Each tail leg of a mower's tube cage needs a foot by which the cage can be unbolted. Two per machine, one left and one right, so 600 a year; one shape for both would help.

Origin: where the leg's axis meets the middle of the foot's thickness. x points to the tail, y outward.

- The leg is 22 mm tube, cut square at the origin. Going up 307 mm, it runs 103 mm toward −x and 40 mm toward −y.
- The foot lies on a flat 4 mm chassis plate with two holes for M8 bolts at x = ±15, y = −32.
- A side plate stands at y = 22, and a bumper's face at x = 30.

If the machine is dragged or hoisted by the cage, one leg can pull up with 930 N. Expect rain and mud.

A flat plate does this job: S235, 8 mm thick, 58 × 66 mm, laser-cut and welded to the leg.

The pull acts 32 mm from the bolts: 930 × 32 = 30 N m. In line with the two 9 mm holes 40 mm of the width remains, so the stress there is about 70 MPa.

The plate runs from x = −30 to x = 28. With 60 mm it would touch the bumper's face at x = 30, with no gap for paint or for a bumper welded slightly out of place. The 2 mm gap has no room for a weld bead, nor has the 1 mm between the plate's edge at y = 21 and the side plate. So the chassis's designer is asked to leave two seams of the chassis plate unwelded on top at each foot: the one with the bumper for the last 70 mm before the side plate, and the one with the side plate for the last 70 mm before the bumper.

The leg leans by about 20°, and a laser cuts square to the sheet. The hole is therefore a slot, 22.3 mm wide and 3.2 mm longer than that, turned to the direction of the lean. The leg's square-cut end lies aslant about mid-thickness and reaches lowest on the side it leans to, so the slot is shifted 1 mm that way.

The slot goes straight through and nothing else marks a top or bottom. Turned over, the same piece fits the other side.

CAD program (CadQuery, mm):

```python
"""Cage foot."""

import math
import cadquery as cq

CLEAR = {3: 3.4, 4: 4.5, 5: 5.5, 6: 6.6, 8: 9, 10: 11, 12: 13.5}  # clearance holes
INNER_Y = 330
PLATE_T = 4
OUTER_Y = INNER_Y + PLATE_T
RAIL = ((-100, 350), (60, 350), (1085, 197))  # top of the side plates
TAIL_X, TAIL_TOP = (980, RAIL[2][0]), 190
TUBE_D = 22
FOOT, FOOT_Y, FOOT_SCREWS = (60, 66, 8), 308, ((-15, -32), (15, -32))
FOOT_X = TAIL_X[1] - FOOT[0] / 2
FOOT_GAP = 2  # to the bumper's face; comes off the foot's first size
HOOP = ((-150, OUTER_Y + TUBE_D / 2, 203), (-150, OUTER_Y + TUBE_D / 2, 352), (110, 288, 612), (575, 288, 612), (952, 268, 501), (FOOT_X, FOOT_Y, TAIL_TOP + FOOT[2] / 2))
LEG_WAY = cq.Vector(*HOOP[5]) - cq.Vector(*HOOP[4])


def make_cage_foot():
    """The hoop's leg stands aslant in its slot, and its axis passes through the origin; turned over for the other side."""
    leg = LEG_WAY * -1
    angle = math.atan2(leg.y, leg.x)
    return (
        cq.Workplane("XY", origin=(-FOOT_GAP / 2, 21 - FOOT[1] / 2, 0))
        .box(FOOT[0] - FOOT_GAP, FOOT[1], FOOT[2])
        .edges("|Z")
        .fillet(5)
        .faces(">Z")
        .workplane(origin=(0, 0, 0))
        .pushPoints(FOOT_SCREWS)
        .hole(CLEAR[8])
        .pushPoints([(math.cos(angle), math.sin(angle))])
        .slot2D(3.2 + TUBE_D + 0.3, TUBE_D + 0.3, math.degrees(angle))
        .cutThruAll()
    )


result = make_cage_foot()
```
